A steered wheel turns on a vertical kingpin, held above and below at the end of an axle beam. Design the piece that holds the pin; the same one serves both places.

From the kingpin's axis:
- the beam, 50 wide and 80 high, ends 60 inboard, and its top and bottom faces are free for you
- the bearing stack between the two pieces is 80 high and presses on a ring of 28 diameter
- the pin is 19.96 in diameter, with a washer of 35 under its nut
- wheel and hub pass 41 away on the outboard side, at any steering angle

The wheel pushes up with 1,710 N, 90 outboard of the pin; allow double for shocks. Outdoors. Four in each vehicle, 48 a year.

Flat plates on the beam's top and bottom are 80 apart by themselves, which is just the height of the bearing stack. So the piece is a strap, laser-cut from 12 mm plate, 44 wide, with a round end.

The wheel's load bends it over the 60 mm from beam to pin. If one strap took it all, 1,710 × 60 = 103 N m on 44 × 12²/6 = 1,056 mm³ gives 97 MPa, and 194 with shocks. S235 would leave little margin there, so I use S355. The offset of 90 only pulls and pushes the straps along their length, with about 1.7 kN.

The strap overlaps the beam by 75 for long side welds. Its round end, of radius 22, covers the 35 washer and stays 19 from the wheel. Welding pulls the holes out of line, so each pair is reamed to 20 together afterwards. A hole cut at 20 from the start would leave the reamer nothing to cut. So the laser cuts it at 18; that leaves 1 mm all round, to be drilled out and reamed through both straps once they are welded.

CAD program (OpenSCAD, mm):

```openscad
// Fork lug.

$fn = 96;

TAPER = [20, 47, 15.25];        // 30204, ISO 355
LUG = [135, 44, 12];
eps = 0.01;

length = LUG[0];
width = LUG[1];
t = LUG[2];

// A rectangle between its edges.
module span(x0, x1, y0, y1) {
    translate([x0, y0])
        square([x1 - x0, y1 - y0]);
}

// Round holes through the plate.
module pierce(points, d) {
    for (p = points)
        translate([p[0], p[1], -eps])
            cylinder(d = d, h = t + 2 * eps);
}

difference() {
    linear_extrude(height = t)
        union() {
            span(-length, 0, -width / 2, width / 2);
            circle(d = width);
        }
    pierce([[0, 0]], TAPER[0] - 2);  // each pair is drilled out and reamed to 20 once it is welded
}
```
